This frame holds the magnet core, the bearings and the yoke of a small moving-coil movement in line. It must not conduct magnetic flux. 100,000 a year; milling from solid is too dear.

Datum: centre of the core, z along the pivots, y toward the side from which core and coil are inserted together.
- Core: 12.04 mm across, 10 mm long, a magnet between two half-round pole pieces with 2 mm gaps between them at ±x. It must be locked in.
- Coil: swings 48° each way from the y axis, 3 mm wide, between radius 6.45 and 7.2 mm. The pointer's two side arms turn with it at z 7, out to radius 5 mm.
- Pivot points at z ±9.1, moving in sideways with the coil. They run in M2 jewel screws whose faces end at z ±8.6.
- Yoke ring: 15.2 mm bore, 11 mm long, centred on the core, slid on from -z.
- Mounting: two ST2.2 screws at x ±13.5, on seats at z 8.9.
- Hairspring holders: on round seats about the jewel screws, at z ±11.1. The front one turns, to set the zero.

Zinc is non-magnetic and die-casts well, so the shape comes from the tool, parted in the middle plane. Only the holes are machined. Both M2 holes are drilled and tapped in one line, so the pivots share an axis.

Two bridges, 1.8 mm thick, are joined by two legs. Between the legs is a cradle for the core. Its mouth is 12.08 mm wide and opens at 2°, for the die and for the core's entry. Four lugs are then staked into the gaps between the core's pole pieces.

The pivots' points arrive level with the inner faces of the bridges and would scrape. A groove in each bridge, 0.4 mm deep, lets them pass to the jewel holes.

The rear half fits inside the yoke's bore. Four corners of the cradle's cheeks are 0.04 mm tight on diameter and centre the ring, which stops at a shoulder. The cheeks end at y ±2.8, so the coil passes them by 0.4 mm at full swing. Ears on the front bridge take the screws.

The part in FreeCAD (millimetres):

```python
"""Frame."""

from math import radians, sqrt, tan

import FreeCAD as App
import Part
from FreeCAD import Vector

SCREW_HOLE = 2.4
MAGNET_D = 9
MAGNET_L = 10
POLE_T = 1.5
POLE_GAP = 2
YOKE_D, YOKE_T, YOKE_L, SEAT_PLAY = 18.2, 1.5, 11, 0.15
CHEEKS, YOKE_GRIP, STAKE_L, STAKE_DEPTH, STAKE_PITCH = (14.4, 5.6), 0.04, 2, 0.5, 6  # on the frame's legs
FRAME_T, WINDOW_X, BRIDGE_Z, BRIDGE_T, FRAME_PAD, EAR_X = 4.4, 5.4, 9.1, 1.8, 0.2, 13.5
GROOVE_W, GROOVE_DEPTH, CRADLE_DRAFT = 1.6, 0.4, 2  # the ways into the frame for pivots and core
POLE_R = MAGNET_D / 2 + 0.02 + POLE_T


def turned(*profile):
    """A body of revolution about z, from (r, z) points."""
    points = [Vector(0, r, z) for r, z in profile]
    face = Part.Face(Part.makePolygon(points + points[:1]))
    return face.revolve(Vector(0, 0, 0), Vector(0, 0, 1), 360)


def outline(y, corners):
    """A closed wire at y, from the (x, z, radius) of its square corners."""
    points = [Vector(x, y, z) for x, z, r in corners]
    edges = []
    for i in range(len(corners)):
        before, corner, after = points[i - 2], points[i - 1], points[i]
        r_before, r = corners[i - 2][2], corners[i - 1][2]
        back = (before - corner).normalize()
        ahead = (after - corner).normalize()
        edges.append(Part.LineSegment(before - back * r_before, corner + back * r).toShape())
        if r:
            middle = corner + (back + ahead) * (r * (1 - sqrt(0.5)))
            edges.append(Part.Arc(corner + back * r, middle, corner + ahead * r).toShape())
    return Part.Wire(edges)


def rectangle(y, x, z, r=0):
    """A centred rectangle at y, from its half sides and corner radius."""
    return outline(y, [(-x, -z, r), (x, -z, r), (x, z, r), (-x, z, r)])


drilled = True
staked = True

bore, land, top, end = (YOKE_D - SEAT_PLAY) / 2 - YOKE_T, (YOKE_D + YOKE_GRIP) / 2 - YOKE_T, BRIDGE_Z + BRIDGE_T, MAGNET_L / 2 + SEAT_PLAY

# their four outer corners are tight in the yoke and centre it
cheek_y = CHEEKS[1] / 2
cheek_draft = cheek_y * tan(radians(1))
cheeks = Part.makeLoft(
    [rectangle(y, CHEEKS[0] / 2 - d, end - d) for y, d in ((-cheek_y, cheek_draft), (0, 0), (cheek_y, cheek_draft))],
    True,
    True,
).common(turned((0, -end), (bore, -end), (land, 1 - end), (land, end), (0, end)))

leg_x = (YOKE_D - 1) / 2


def side(y, d):
    """The frame's outline at y, drawn in by d."""
    leg, ear, low, high, under = leg_x - d, EAR_X - d, -top + d, top - d, BRIDGE_Z + d
    return outline(y, [
        (-leg, low, 0), (leg, low, 0), (leg, under, 0.5 + d), (ear, under, 0), (ear, high, 0),
        (-ear, high, 0), (-ear, under, 0), (-leg, under, 0.5 + d),
    ])


draft = FRAME_T / 2 * tan(radians(1))
levels = ((-FRAME_T / 2, draft), (0, 0), (FRAME_T / 2, draft))
window = Part.makeLoft([rectangle(y, WINDOW_X + d, BRIDGE_Z + d, 0.5 + d) for y, d in levels], True, True)
frame = Part.makeLoft([side(y, d) for y, d in levels], True, True).cut(window)

# the yoke slides over the legs, up to a shoulder
shoulder = YOKE_L / 2
frame = frame.cut(
    turned((bore, shoulder), (bore, shoulder - 2 * top), (YOKE_D, shoulder - 2 * top), (YOKE_D, shoulder))
)
frame = frame.fuse(cheeks)

# the cradle of the lower pole piece, open toward +y
cradle_r = POLE_R + 0.02
cradle_x = cradle_r + FRAME_T * tan(radians(CRADLE_DRAFT))
opening = Part.Face(Part.makePolygon([
    Vector(-cradle_r, 0, -end),
    Vector(cradle_r, 0, -end),
    Vector(cradle_x, FRAME_T, -end),
    Vector(-cradle_x, FRAME_T, -end),
    Vector(-cradle_r, 0, -end),
])).extrude(Vector(0, 0, 2 * end))
cradle = Part.makeCylinder(cradle_r, 2 * end, Vector(0, 0, -end)).fuse(opening)
frame = frame.cut(cradle)


def slot(y, length, width):
    """A slot at y, long in z, with round ends."""
    r = width / 2
    z = length / 2 - r
    return Part.Wire([
        Part.LineSegment(Vector(r, y, -z), Vector(r, y, z)).toShape(),
        Part.Arc(Vector(r, y, z), Vector(0, y, z + r), Vector(-r, y, z)).toShape(),
        Part.LineSegment(Vector(-r, y, z), Vector(-r, y, -z)).toShape(),
        Part.Arc(Vector(-r, y, -z), Vector(0, y, -z - r), Vector(r, y, -z)).toShape(),
    ])


# from the same side, a groove in each bridge lets the pivot's point pass to its jewel hole
groove_l = 2 * (BRIDGE_Z + GROOVE_DEPTH)
flare = 2 * FRAME_T * tan(radians(CRADLE_DRAFT))
groove = Part.makeLoft(
    [slot(0, groove_l, GROOVE_W), slot(FRAME_T, groove_l + flare, GROOVE_W + flare)], True, True
)
frame = frame.cut(groove)


def stakes(r):
    """Four blocks, centred at r on either side."""
    return [
        Part.makeBox(
            2 * STAKE_DEPTH, POLE_GAP, STAKE_L,
            Vector(x - STAKE_DEPTH, -POLE_GAP / 2, z - STAKE_L / 2),
        )
        for x in (-r, r)
        for z in (-STAKE_PITCH / 2, STAKE_PITCH / 2)
    ]


if staked:  # four lugs, punched in from outside, fill the gaps between the pole pieces and lock the core
    lugs = stakes(POLE_R)
    dents = stakes(bore)
    frame = frame.fuse(lugs).cut(dents)

for z in (top - 1, -top - FRAME_PAD):
    frame = frame.fuse(Part.makeCylinder(FRAME_T / 2 - 0.1, 1 + FRAME_PAD, Vector(0, 0, z)))

ears = [-EAR_X, EAR_X]
frame = frame.fuse([
    Part.makeCylinder(2.5, BRIDGE_T + 2 * FRAME_PAD, Vector(x, 0, BRIDGE_Z - FRAME_PAD)) for x in ears
])
if drilled:
    frame = frame.cut([Part.makeCylinder(SCREW_HOLE / 2, 4 * top, Vector(x, 0, -2 * top)) for x in ears])
    frame = frame.cut(Part.makeCylinder(2 / 2, 4 * top, Vector(0, 0, -2 * top)))  # M2 for both jewel screws, in one line

result = frame.removeSplitter()
Part.show(result)
```
